Thirteen leads leave a robot's rotating turret through one mouth. Behind it they twist by up to 175° each way; in front of it they must lie still. This part closes the mouth and holds them.

- Seat: 72 × 46 mm with 10 mm corners, 13.5 mm deep to a shoulder. The opening in the shoulder is 65 × 39 mm.
- A screwed steel frame with the same 65 × 39 mm opening closes the seat flush at its front.
- First bundle, centred 14 mm to one side of the seat's middle: two leads of 13 mm, one above the other, and two of 5.5 mm beside them.
- Second bundle, centred 13 mm to the other side: one lead of 11 mm in the middle, and round it three of 7 mm, four of 5.5 mm and one of 3.4 mm.
- The leads may be spread apart a little here.
- Grease, dust and splashing water are present.
- Yearly need: 300.

The part must seal round thirteen leads and grip them against twist, so it is a block of nitrile rubber, which stands grease. It is pressed in a simple two-plate mould, with pins that form the holes.

The block is 15 mm thick in a 13.5 mm seat, so the frame squeezes its 3.5 mm rim by a tenth. It is also 0.6 mm wider and higher than the seat, which presses its edge against the wall.

Each hole is nine tenths of its lead's diameter, so the rubber grips without a clamp of its own. The leads' spacing is opened to 1.5 times that in the bundles. That leaves at least 3.3 mm of rubber between holes, the least being beside the 3.4 mm lead. All holes still fall inside the 65 × 39 mm openings, clear of the squeezed rim.

The model, in CadQuery:

```python
"""Cable grommet. It shuts the turret's tunnel, grips each lead, and turns the leads with the turret. Its rim is squeezed between the seat's shoulder and the keeper."""

import math
import cadquery as cq

CLIP_D = 26


def polar(r, angle):
    return r * math.cos(math.radians(angle)), r * math.sin(math.radians(angle))


GROMMET = (72, 46, 10)
GROMMET_T = 15

EARTH_D = 3.4
POWER_D, SIGNAL_D = (13, 13, 11, 7, 7, 7), 5.5  # shielded robot cables, made for 360 degrees of twist a metre
GROMMET_ASIDE = (14, -13)
SPREAD = 1.5
GROMMET_FIT, GROMMET_HOLES = 0.6, 0.9  # it is so much wider than its seat, and each hole is this share of its lead
CORE_R, CORE_STEP, CORE_START = (CLIP_D - POWER_D[-1]) / 2, 50, 287
POWER_LAY = [(0, -6.6), (0, 6.6), (0, 0), *[polar(CORE_R, CORE_START + k * CORE_STEP) for k in (5, 3, 1)]]  # each lead's place in its bundle: aside and up
SIGNAL_LAY = [(9, 3), (9, -3), *[polar(CORE_R, CORE_START + k * CORE_STEP) for k in (0, 4, 6, 2)]]
EARTH_LAY = polar(CORE_R, CORE_START + 180 + 3 * CORE_STEP)


def grommet_holes():
    leads = [(d, motor > 1, lay) for motor in range(6) for d, lay in ((POWER_D[motor], POWER_LAY[motor]), (SIGNAL_D, SIGNAL_LAY[motor]))] + [(EARTH_D, True, EARTH_LAY)]
    return [(round(GROMMET_HOLES * d, 1), [(GROMMET_ASIDE[core] + SPREAD * aside, SPREAD * up)]) for d, core, (aside, up) in leads]


w, h, r = GROMMET

result = (
    cq.Workplane("XY")
    .rect(w + GROMMET_FIT, h + GROMMET_FIT)
    .extrude(GROMMET_T)
    .edges("|Z")
    .fillet(r + GROMMET_FIT / 2)
)
for d, spots in grommet_holes():
    result = result.cut(cq.Workplane("XY").pushPoints(spots).circle(d / 2).extrude(GROMMET_T))
```
